- Carries the two trailing wheels of a small toy, which must be able to turn at different speeds in a curve.
- Datum: the toy's middle plane, distances to each side.
- Bearings: two moulded arches with slots 2.25 mm wide, 25.2 to 28.2 mm out on both sides.
- Right wheel: blind bore of 1.94 mm, from 28.4 mm out to its floor at 33.5 mm. It turns with the axle.
- Left wheel: through bore of 2.25 mm, from 28.4 to 33.5 mm. It turns on the axle and must not come off.
- The axle is passed in from the left through wheel and arches, before the right wheel is fitted.
- Load: at worst the toy's whole weight, 2.5 N, on one wheel with its tread centred at 31.5 mm. About 270 rpm.
- 100,000 a year, for indoor floors.

One end has to grip a wheel and the other has to keep a loose one on. A 2 mm steel wire with a knurl and a head does both without a clip or cap.

The wire is 0.06 mm thicker than the right wheel's bore, so that wheel is pressed on until the axle meets the bore's floor. A smooth end might lose its grip as the plastic relaxes, so this one has a straight knurl of 20 ridges, 2.06 mm across, from 0.5 to 4.5 mm from its tip. The ridges bite 0.06 mm deep into the bore's wall, and still pass through the left wheel and the slots. The head, 3.4 mm across and 0.8 mm thick, covers the left wheel's 2.25 mm bore and stands 0.2 mm outside the wheel, so that it turns freely. With that the axle is 68 mm long.

Strength is no issue. The load acts 4.8 mm outside the middle of an arch: 2.5 × 4.8 / 0.785 = 15 MPa.

Cold heading forms the head from the wire itself, with almost no waste, and C10C is soft enough for it and for rolling the knurl. Chamfers of 0.25 mm at the knurled end help it through the arches and into the press fit.

CAD program (build123d, mm):

```python
"""Rear axle, drawn from its knurled end: Z = 0 lies 33.5 mm right of the toy's middle plane, and Z points left. The grooves rolled beside the knurl's ridges aren't drawn."""

from build123d import *

PLAY = 0.2
WIRE_D = 2
WIRE_CHAMFER = 0.25
REAR_WHEELS_OVER = 67
AXLE_HEAD_D = 3.4
AXLE_HEAD_H = 0.8
KNURL_D = 2.06  # over the ridges, which grip the right wheel
KNURL_RIDGES = 20
KNURL_START = 0.5
KNURL_END = 4.5
REAR_AXLE_L = REAR_WHEELS_OVER + PLAY + AXLE_HEAD_H


def inward(points, by):
    """The outline, running anticlockwise, with each side moved inward."""
    if sum(a[0] * b[1] - b[0] * a[1] for a, b in zip(points, points[1:] + points[:1])) < 0:
        points = points[::-1]
    moved = []
    for before, here, after in zip(points[-1:] + points[:-1], points, points[1:] + points[:1]):
        a, b = (Vector(here) - Vector(before)).normalized(), (Vector(after) - Vector(here)).normalized()
        reach = by / (1 + a.dot(b))
        moved.append((here[0] - (a.Y + b.Y) * reach, here[1] + (a.X + b.X) * reach))
    return moved


def outline(points, plane=Plane.XY, corner=0, inset=0):
    with BuildSketch(plane) as sketch:
        Polygon(*inward(points, inset), align=None)
        if corner - inset > 0.6:
            fillet(sketch.vertices(), corner - inset)
    return sketch.sketch


def wire_profile(length):
    return [(0, 0), (WIRE_D / 2 - WIRE_CHAMFER, 0), (WIRE_D / 2, WIRE_CHAMFER), (WIRE_D / 2, length - WIRE_CHAMFER), (WIRE_D / 2 - WIRE_CHAMFER, length), (0, length)]


def rear_axle_profile():
    """A plain wire, with a head that keeps the loose wheel on."""
    neck, rim = REAR_AXLE_L - AXLE_HEAD_H, AXLE_HEAD_D / 2
    return [*wire_profile(REAR_AXLE_L)[:3], (WIRE_D / 2, neck), (rim, neck), (rim, REAR_AXLE_L - WIRE_CHAMFER), (rim - WIRE_CHAMFER, REAR_AXLE_L), (0, REAR_AXLE_L)]


points = rear_axle_profile()
axis = Axis.Z
corner = 0

with BuildPart() as solid:
    revolve(outline(points, Plane.XZ if axis == Axis.Z else Plane.XY, corner), axis)
    with BuildSketch(Plane.XY.offset(KNURL_START)):  # each ridge is rooted in the wire
        with PolarLocations(0, KNURL_RIDGES, 180 / KNURL_RIDGES):
            Polygon((KNURL_D / 2 - 0.1, -0.1), (KNURL_D / 2, 0), (KNURL_D / 2 - 0.1, 0.1), align=None)
    extrude(amount=KNURL_END - KNURL_START)

result = solid.part
```
